When a folding leg is down, its crank pushes hard on a cross shaft. This bearing supports the shaft's free end in a side plate.

- Plate: 3 mm phenolic laminate with a 10 mm hole.
- Shaft: aluminium journal of 7.95 mm, 6 mm long. It starts at a 10 mm shoulder, 2 mm inside the plate's inner face, and ends 1 mm beyond the outer face. The crank's side is flush with that shoulder.
- The bearing must keep crank and shoulder off the laminate.
- Load: 500 N radial in a hard landing, with the shaft still. Otherwise it turns 151° in a few seconds, lightly loaded.
- It stays in the plate for life. No regular oiling.
- Quantity: 240 a year.

Slow part-turns and an occasional heavy push suit a plain bush; a rolling bearing would gain nothing. Brass C360 runs well against the journal with no upkeep, and the lathe makes the piece complete from bar in one chucking.

The bore is 8 mm, a 0.05 mm running clearance. The 9.95 mm outside leaves a thin film for adhesive in the plate's hole.

A flange of 14 mm diameter and 1.8 mm thickness sits on the inner face. It fills the gap to the shoulder but for 0.2 mm, so the crank runs against brass and not laminate. It also lengthens the bearing: with the 3.8 mm sleeve the bore is 5.6 mm long, and 500 N gives 11 MPa on the journal. The laminate round the sleeve sees 17 MPa. A small chamfer at the sleeve's end leads it into the hole.

The model, in FreeCAD:

```python
"""Shaft bush."""

import FreeCAD as App
import Part
from FreeCAD import Vector

HINGE_BUSH_FLANGE = 1.8
CROSS_SHAFT_D = 10
CROSS_JOURNAL_D = 8


def half_section(points):
    """The face that revolves about Z into a round piece, from (diameter, z) corners."""
    corners = [Vector(d / 2, 0, z) for d, z in points]
    return Part.Face(Part.makePolygon(corners + corners[:1]))


seat = CROSS_SHAFT_D - 0.05
profile = half_section([(CROSS_JOURNAL_D, -HINGE_BUSH_FLANGE), (14, -HINGE_BUSH_FLANGE), (14, 0), (seat, 0), (seat, 3.5), (seat - 0.6, 3.8),
                        (CROSS_JOURNAL_D, 3.8)])

result = profile.revolve(Vector(0, 0, 0), Vector(0, 0, 1), 360)
Part.show(result)
```
